A folding drone arm is held open by an M6 eye bolt, which a hand lever draws tight. Design the lever; 80,000 are needed a year. Measure x outward along the arm from the cradle's flat face, and y from the arm's axis.

- The bolt pivots at (-48, 46). It ends in a trunnion 14 mm in diameter and 25 mm long, which turns in the lever.
- The lever pushes on the cradle at x = 0, y = 41 to 48, on both sides of a 10 mm slot.
- Shut, it holds 1.8 kN and can't shake open. Opened by 90°, it frees at least 4 mm of bolt.
- Hand force: 80 N before friction.
- A 15 mm wide pawl turns on a 3 mm pin at (92, 47). Its button comes out at x = 72 to 81, and its 6 mm spring stands at x = 101.
- The shut lever rests on a post at x = 85 to 93, y = 40.
- A switch at (50, 44) needs metal 1 mm away.
- The arm fills y below 35. Outdoor spray.

The lever has to multiply a hand's force and then lock itself. Two noses of 10 mm radius bear on the cradle, and the trunnion's bore lies 5 mm from their centre, 8° past dead centre. Bolt tension therefore pulls the lever shut. The most it takes is 1.8 kN × 5 mm = 9 N m, or about 70 N at the end, 130 mm away.

It is die-cast in A380 as an open channel, with a 2.5 mm back and drafted sides. The sides are about 4 mm thick at the noses, where the trunnion presses with 900 / (14 × 4.2) = 15 MPa. Only the bores for trunnion and pawl pin are machined, in line.

The back is cut away at the front to let the bolt through, and the edge of that cut stops the open lever on the bolt. A window passes the pawl's button, a pip centres its spring, and a cast bar forms the switch's target.

CAD program (build123d, mm):

```python
"""Lock lever.

x = 0 lies 30 mm inboard of the cradle's flat face, and the lever lies at negative y: (x, y) in the brief is
(x + 30, -y) here. z = 0 is the middle of its width.
"""

from functools import cache
from math import atan2, cos, degrees, hypot, radians, sin, tan
from build123d import *

DRAFT = 1.5
LOCK_PIVOT = (-18, -46)
LINK_D = 6
CRADLE_X = 30
LEVER_NOSE = 10  # radius
LOCK_CRANK, LOCK_OVER = 5, 8  # from the noses' centre to the trunnion, and how far it lies past dead centre
LOCK_RANGE = 90
TRUNNION_D = 14
LEVER_END = 170
LEVER_RIM, LEVER_BACK = -40, LOCK_PIVOT[1] - LEVER_NOSE
LEVER_HALF, LEVER_TAIL, LEVER_ROOM, LEVER_WALL = 12.5, 11, 8.3, 2.5  # three half widths, and the back's thickness
SWITCH_X = 80
SWITCH_FACE = -44
SWITCH_GAP = 1
PAWL_PIVOT = (122, -47)
PAWL_HALF = 7.5
PAWL_PIN_D = 3
SPRING_X = 9  # from the pawl's pivot
SPRING_D = 6
ADD, CUT = Mode.ADD, Mode.SUBTRACT
MIDDLE = [(0, 0)]
BOTH = (1, -1)


def polar(radius, angle):
    return radius * cos(radians(angle)), radius * sin(radians(angle))


def turned(points, angle, about=(0, 0)):
    """The points, turned about the origin and then shifted to `about`."""
    c, s = polar(1, angle)
    return [(about[0] + x * c - y * s, about[1] + x * s + y * c) for x, y in points]


def rect(x0, x1, y0, y1):
    return [(x0, y0), (x1, y0), (x1, y1), (x0, y1)]


def about_x(points):
    """An outline from its half on one side of the x axis."""
    return [*points, *[(x, -y) for x, y in reversed(points) if y]]


def inside_of(points, inset):
    """An anticlockwise outline, moved inward by a wall."""
    corners = [Vector(p) for p in points]
    normals = [Vector(0, 0, 1).cross(b - a).normalized() for a, b in zip(corners, corners[1:] + corners[:1])]
    return [p + (m + n) * (inset / (1 + m.dot(n))) for p, m, n in zip(corners, normals[-1:] + normals[:-1], normals)]


def lean(height, angle=DRAFT):
    return height * tan(radians(angle))


def prism(points, z0, z1, draft=0, r=0, inset=0, mode=ADD, on=Plane.XY):
    """Sketches the outline at z0, with corner radius r, and extrudes it to z1, narrowing by the draft."""
    way = 1 if z1 > z0 else -1
    points = [(x, way * y) for x, y in points]
    if sum(a[0] * b[1] - a[1] * b[0] for a, b in zip(points, points[1:] + points[:1])) < 0:
        points.reverse()
    with BuildSketch(Plane(on.offset(z0).origin, on.x_dir, on.z_dir * way)) as sketch:
        Polygon(*inside_of(points, inset), align=None)
        if r:
            fillet(sketch.vertices(), r)
    return extrude(sketch.sketch, amount=abs(z1 - z0), taper=draft, mode=mode)


def spun(profile, spots=MIDDLE, mode=ADD, on=Plane.XY, arc=360):
    """Revolves the (radius, z) profile about the plane's normal, at each spot."""
    with BuildSketch(Plane.XZ) as sketch:
        Polygon(*profile, align=None)
    shape = revolve(sketch.sketch, Axis.Z, arc, mode=Mode.PRIVATE).solid()
    return add([shape.moved(on.location * Pos(*spot)) for spot in spots], mode=mode)


def posts(spots, d, z0, z1, draft=0, mode=ADD, on=Plane.XY, arc=360):
    """Round posts of diameter d at z0, narrowing toward z1."""
    spun([(0, z0), (d / 2, z0), (d / 2 - lean(abs(z1 - z0), draft), z1), (0, z1)], spots, mode, on, arc)


def holes(spots, d, z0, z1, draft=0, on=Plane.XY):
    posts(spots, d, z0, z1, draft, CUT, on)


def nose_spot():
    return CRADLE_X + LEVER_NOSE, LOCK_PIVOT[1]


def trunnion_spot():
    return turned([(LOCK_CRANK, 0)], LOCK_OVER, nose_spot())[0]


def link_line():
    """The eye bolt's angle, and how far along it the trunnion lies."""
    x, y = (b - a for a, b in zip(LOCK_PIVOT, trunnion_spot()))
    return degrees(atan2(y, x)), hypot(x, y)


def lever_back(inset=0):
    return [(LEVER_END - 30, LEVER_BACK + inset), (LEVER_END + 1, LEVER_BACK + 7 + inset)]


@cache
def lever_room():
    """The channel. The front edge of its back stops the open lever on the eye bolt."""
    (x, y), (c, s) = trunnion_spot(), polar(1, LOCK_RANGE + link_line()[0])
    edge, mouth = x + (LINK_D / 2 + (LEVER_BACK - y) * c) / s, LEVER_BACK + 2 * LEVER_NOSE + 1
    with BuildPart() as room:
        prism(rect(CRADLE_X - 3, LEVER_END - LEVER_WALL, -LEVER_ROOM, LEVER_ROOM), -mouth, -LEVER_BACK, 1, r=2,
              on=Plane.XZ)
        prism([(0, mouth), (0, LEVER_BACK), (edge, LEVER_BACK), (edge + 0.5, LEVER_BACK + LEVER_WALL),
               *lever_back(LEVER_WALL), (LEVER_END + 1, mouth)], -20, 20, mode=Mode.INTERSECT)
        prism(rect(PAWL_PIVOT[0] - 22.4, PAWL_PIVOT[0] - 10, -PAWL_HALF - 0.3, PAWL_HALF + 0.3),
              -LEVER_BACK - LEVER_WALL, -LEVER_BACK, 1, on=Plane.XZ)  # window for the pawl's button
    return room.part


def lock_lever_casting():
    (x, y), roof = nose_spot(), -LEVER_BACK - 1
    with BuildPart() as side_view:
        prism([(x, y + LEVER_NOSE), (x, LEVER_BACK), *lever_back(), (LEVER_END + 1, LEVER_RIM), (x + 32, LEVER_RIM),
               (x + 20, y + LEVER_NOSE)], -20, 20)
        posts([(x, y)], 2 * LEVER_NOSE, -20, 20)
    with BuildPart() as lever:
        for side in BOTH:
            prism(about_x([(CRADLE_X - 5, LEVER_HALF), (x + 20, LEVER_HALF), (x + 45, LEVER_TAIL),
                           (LEVER_END, LEVER_TAIL)]), -y, side * (LEVER_NOSE + 1) - y, 1, r=4, on=Plane.XZ)
        add(side_view.part, mode=Mode.INTERSECT)
        add(lever_room(), mode=CUT)
        prism(rect(SWITCH_X - 2.5, SWITCH_X + 2.5, -9, 9), roof, SWITCH_GAP - SWITCH_FACE, 2, on=Plane.XZ)  # its target
        posts([(PAWL_PIVOT[0] + SPRING_X, 0)], SPRING_D - 1.6, roof, roof - 4.5, 5, on=Plane.XZ)  # pip for the spring
    return lever.part


with BuildPart() as lever:
    add(lock_lever_casting())
    holes([trunnion_spot()], TRUNNION_D, -20, 20)
    holes([PAWL_PIVOT], PAWL_PIN_D, -20, 20)

result = lever.part
```
